A metal block stands on the sheet-steel deck of our syringe pump, above live electronics. Water, solvents and 70% ethanol reach the deck, and none may creep under the block. Please design the seal between them.

Take x outward from the block's inner face and y from its middle. The sole measures 25.5 × 84 mm. It is hollow from x = 7.2 to 24 mm over y = ±16 mm, and has two threaded holes at x = 5, y = ±30 mm that need no access once it is mounted.

Through the deck come four M4 screws, at x = 19, y = ±31 and x = 6, y = ±21 mm, and a belt through a slot of 8 × 32 mm centred on x = 19, y = −4 mm. The deck is flat out to x = 26.3 mm.

A stalled drive pushes the block outward with 300 N, 12 mm above its sole, and it must not rock. Yearly need: 1,000.

This seal also carries a loaded block: 300 N × 12 mm = 3.6 N m tries to tip it. Soft rubber would give under that, so I use aramid paper 0.5 mm thick. How it stands up to water, ethanol and solvents remains to be tested. A steel-rule die cuts the outline and all openings in one stroke.

The sheet measures 26.5 × 85 mm, 0.5 mm more than the sole on every side. Its four screw holes are 4.5 mm, so it can shift by only 0.25 mm on the M4 screws, and the sole stays covered however it lies.

The belt opening repeats the deck's slot, 8 × 32 mm with 2 mm corners. Outside it a 3 mm strip of paper remains, which covers the 1.5 mm wall of the hollow block, the narrowest place to seal. The two threaded holes get no opening, so the paper closes them.

The part in CadQuery (millimetres):

```python
"""End gasket.

The block's inner face lies at x = -111, and outward is -x; y runs from the block's middle, and z = 0 is the deck.
"""

import cadquery as cq

M4_CLEAR = 4.5
GASKET_T, GASKET_RIM = 0.5, 0.5  # thickness, and overhang past the sole on every side
SPAN = 273
DEPTH = 84
END_L = 25.5
END_X = END_L - SPAN / 2
END_SCREWS = [(x, s * y) for x, y in ((-19, 31), (-6, 21)) for s in (-1, 1)]
BELT_X, BELT_SLOT, BELT_SLOT_Y = END_X - 19, (8, 32), -4


def block_screws():
    return [(END_X + x, y) for x, y in END_SCREWS]


def deck_holes():
    screws = cq.Workplane("XY").pushPoints(block_screws()).circle(M4_CLEAR / 2).extrude(GASKET_T)
    belt_slot = (
        cq.Workplane("XY")
        .center(BELT_X, BELT_SLOT_Y)
        .rect(*BELT_SLOT)
        .extrude(GASKET_T)
        .edges("|Z")
        .fillet(2)
    )
    return screws.union(belt_slot)


x = END_X - END_L
length = END_L

paper = (
    cq.Workplane("XY")
    .center(x + length / 2, 0)
    .rect(length + 2 * GASKET_RIM, DEPTH + 2 * GASKET_RIM)
    .extrude(GASKET_T)
    .edges("|Z")
    .fillet(1)
    .cut(deck_holes())
)

result = paper
```
